Two neighbouring stator teeth of a three-phase generator need their winding.

- Four such pairs in series make a phase, which must give 27.5 V at 125 Hz. Each turn links 0.387 mWb.
- Current: 12.8 A, in a case cooled by wind.
- Teeth are 5 mm wide and 15° apart. From the shaft axis, the lined slots leave room from 48 to 63.95 mm radius.
- Core and plastic end caps together reach 25.5 mm each side of mid-length. The housing's end walls stand at 34.5 mm, and links between coils must pass in front of them.
- The slots on either side are shared with other phases, with 0.25 mm paper between.
- Slot mouths are 3.5 mm wide, and no coils are placed by hand.
- 120,000 pairs a year.

The voltage fixes the turns: 27.5 / (4.44 x 125 x 0.000387) = 128 a phase, or 16 on each of eight teeth. Four enamelled strands of 0.8 mm give 2.0 mm² and 6.4 A/mm², and they bend and pass the slot mouth more easily than one thick wire.

A needle winds each coil directly round its tooth. The two coils are wound in opposite senses, because neighbouring teeth face nearly opposite poles. A phase's next pair stands six teeth, or 90°, further round, which is five of the rotor's 20 poles. It therefore faces opposite poles too, and every second pair of a phase is wound the other way round. Four pairs wound alike would cancel each other's voltage. The two coils of a pair fill the slot between them and half of the slot on each side, stopping at the phase paper.

The end turns rise 5 mm above the caps, to 30.5 mm, which leaves 4 mm before the housing wall for the links. Their edges over the slots are rounded at 2.5 mm, as wire lies when it turns a corner. Varnish then bonds the strands, so they cannot rub through their enamel.

The model, in FreeCAD:

```python
"""Coil pair. Two neighbouring teeth, wound in opposite senses; every third pair belongs to the same phase."""

import FreeCAD as App
import Part
from FreeCAD import Vector
from math import cos, radians, sin, tan

BODY_D, BODY_L = 150, 75
FIN_H = 3.5
DRUM_R = BODY_D / 2 - FIN_H
STACK = 48
SLOTS = 24
TOOTH_W = 5
SLOT_TOP = 47
SLOT_CENTRE = 59
PAPER_T = 0.25
WEDGE_T = 1
CAP_T = 1.5
TURN_H, TURN_OUT, TURN_EDGE = 5, 60, 2.5  # end turns
CORE_Z = STACK / 2
SLOT_PITCH = 360 / SLOTS
SLOT_ROUND = SLOT_CENTRE * sin(radians(SLOT_PITCH / 2)) - TOOTH_W / 2
TURN_IN, TURN_Z = SLOT_TOP + WEDGE_T, CORE_Z + CAP_T
COIL_Z, PAPER_W = TURN_Z + TURN_H, SLOT_CENTRE + SLOT_ROUND - PAPER_T - TURN_IN

ORIGIN, Z_AXIS = Vector(0, 0, 0), Vector(0, 0, 1)


def polar(r, angle):
    return Vector(r * cos(radians(angle)), r * sin(radians(angle)), 0)


def slot_flank(top, inset=0):
    """The ends of a slot's straight side, which lies along a parallel-sided tooth."""
    lean, off = radians(SLOT_PITCH / 2), TOOTH_W / 2 + inset
    near = Vector(top, top * tan(lean) - off / cos(lean), 0)
    return near, Vector(SLOT_CENTRE, 0, 0) + polar(SLOT_ROUND - inset, 90 + SLOT_PITCH / 2)


def slot_section(top, inset=0):
    near, far = slot_flank(top, inset)
    far_low = Vector(far.x, -far.y, 0)
    sides = Part.makePolygon([far, near, Vector(near.x, -near.y, 0), far_low])
    arc = Part.Arc(far_low, Vector(SLOT_CENTRE + SLOT_ROUND - inset, 0, 0), far)
    return Part.Wire(sides.Edges + [arc.toShape()])


def prism(wire):
    """The outline, extruded over the full height of the coils."""
    return Part.Face(wire).translated(Vector(0, 0, -COIL_Z)).extrude(Vector(0, 0, 2 * COIL_Z))


corners = [polar(TURN_IN, 0), polar(DRUM_R, 0), polar(DRUM_R, SLOT_PITCH), polar(TURN_IN, SLOT_PITCH)]
coil = prism(Part.makePolygon(corners + corners[:1]))
coil = coil.makeFillet(TURN_EDGE, [e for e in coil.Edges if abs(e.CenterOfMass.z) > TURN_Z])
coils = coil.fuse(coil.mirror(ORIGIN, Vector(0, 1, 0))).removeSplitter()

side = prism(slot_section(TURN_IN, PAPER_T))
sides = [side.rotated(ORIGIN, Z_AXIS, angle) for angle in (-SLOT_PITCH, 0, SLOT_PITCH)]

hub_r = TURN_IN / cos(radians(SLOT_PITCH / 2))
hub = prism(Part.makePolygon([polar(hub_r, (i + 0.5) * SLOT_PITCH) for i in range(SLOTS)] + [polar(hub_r, SLOT_PITCH / 2)]))
turns = Part.makeCylinder(TURN_OUT, 2 * COIL_Z, Vector(0, 0, -COIL_Z)).cut(hub)
turns = turns.cut(Part.makeCylinder(DRUM_R, 2 * TURN_Z, Vector(0, 0, -TURN_Z)))  # the teeth

pair = turns.multiFuse(sides).removeSplitter().common(coils)
paper = Part.makeBox(2 * PAPER_W, PAPER_T, BODY_L, Vector(TURN_OUT - PAPER_W, -PAPER_T / 2, -BODY_L / 2))
for angle in (-SLOT_PITCH, SLOT_PITCH):  # room for the phase papers
    pair = pair.cut(paper.rotated(ORIGIN, Z_AXIS, angle))

result = pair.removeSplitter()
Part.show(result)
```
